Each landing leg of our drone hangs from an arm, and this piece joins the two. Datum: the point where the leg's upright axis meets the arm's level axis.

The arm is a 30 mm carbon tube that must not be drilled here. A separate cap closes over its top and is drawn down by two M3 screws, 21 mm either side of the arm's axis. The leg is a 19.05 mm aluminium tube. Its top end lies 21 mm below the datum, and an M3 bolt crosses it 47 mm below, square to the arm.

A hard landing pushes the leg up with 180 N and sideways with about 140 N. In a full-thrust climb, battery and payload pull it down with about 60 N. A bent leg must be replaceable with hand tools. 800 a year; dust and dew.

Landing is the largest load, so the leg's end should push on solid metal and not on its bolt. I close the leg's bore at its top, which leaves 6 mm of aluminium between leg and arm tube.

The form is mostly round, so I turn it from 6061-T6 and then mill the saddle. The leg socket is 23 mm outside with a 19.2 mm bore, 35 mm deep, and so braces the leg against side load. A 1 mm slit, 20 mm long from the mouth, lets the cross bolt draw the socket tight as well as lock the leg.

Above the socket the body flares out to ears 25 mm from the axis, about 11 mm deep at the M3 threads. There it is milled to 10 mm along the arm, to save weight. The saddle's 30.1 mm bore stops 0.4 mm short of the arm's centre line, so the cap can close on the tube. It grips by friction alone and can turn in a crash. Anodising keeps carbon off bare metal.

The part in FreeCAD (millimetres):

```python
"""Leg tee. A saddle under the arm, over a slit socket for the leg."""

import FreeCAD as App
import Part
from FreeCAD import Vector

M3_CLEAR = 3.4
LEAD_IN = 0.5
TUBE_BORE = 30.1
LUG_OUT = 25
PINCH_AT = 21
SLIT = 1
CLAMP_GAP = 0.8  # left between the halves of a split clamp
LEG_BORE = 19.2
LEG_TOP = -21
TEE_W, TEE_EAR, TEE_LEDGE, TEE_D, TEE_MOUTH, TEE_BOLT_Z, TEE_SLIT = 10, -7, -19, 23, -56, -47, 20
X, Y, Z = Vector(1, 0, 0), Vector(0, 1, 0), Vector(0, 0, 1)


def drill(piece, at, way, d, depth):
    """The piece with a hole in it."""
    return piece.cut(Part.makeCylinder(d / 2, depth, Vector(*at), way))


def lathe_form(points):
    """A face of (radius, z) corners, to revolve about z."""
    corners = [Vector(r, 0, z) for r, z in points]
    return Part.Face(Part.makePolygon(corners + corners[:1]))


TEE_FORM = [(TEE_D / 2 - LEAD_IN, TEE_MOUTH), (TEE_D / 2, TEE_MOUTH + LEAD_IN), (TEE_D / 2, LEG_TOP), (LUG_OUT, TEE_EAR), (LUG_OUT, -CLAMP_GAP / 2)]
TEE_HOLLOW = [(LEG_BORE / 2 + LEAD_IN, TEE_MOUTH), (LEG_BORE / 2, TEE_MOUTH + LEAD_IN), (LEG_BORE / 2, LEG_TOP)]

tee = lathe_form([*TEE_FORM, (0, -CLAMP_GAP / 2), (0, LEG_TOP), *TEE_HOLLOW[::-1]]).revolve(Vector(0, 0, 0), Z, 360)
for x in (TEE_W / 2, -TEE_W / 2 - 2 * LUG_OUT):
    tee = tee.cut(Part.makeBox(2 * LUG_OUT, 2 * LUG_OUT, LUG_OUT, Vector(x, -LUG_OUT, TEE_LEDGE)))
tee = drill(tee, (-TEE_W, 0, 0), X, TUBE_BORE, 2 * TEE_W)
tee = tee.cut(Part.makeBox(2 * TEE_D, SLIT, TEE_SLIT, Vector(-TEE_D, -SLIT / 2, TEE_MOUTH)))
tee = drill(tee, (0, -TEE_D, TEE_BOLT_Z), Y, M3_CLEAR, 2 * TEE_D)
for side in (1, -1):
    tee = drill(tee, (0, side * PINCH_AT, 0), Z * -1, 3, -TEE_LEDGE)

result = tee.removeSplitter()
Part.show(result)
```
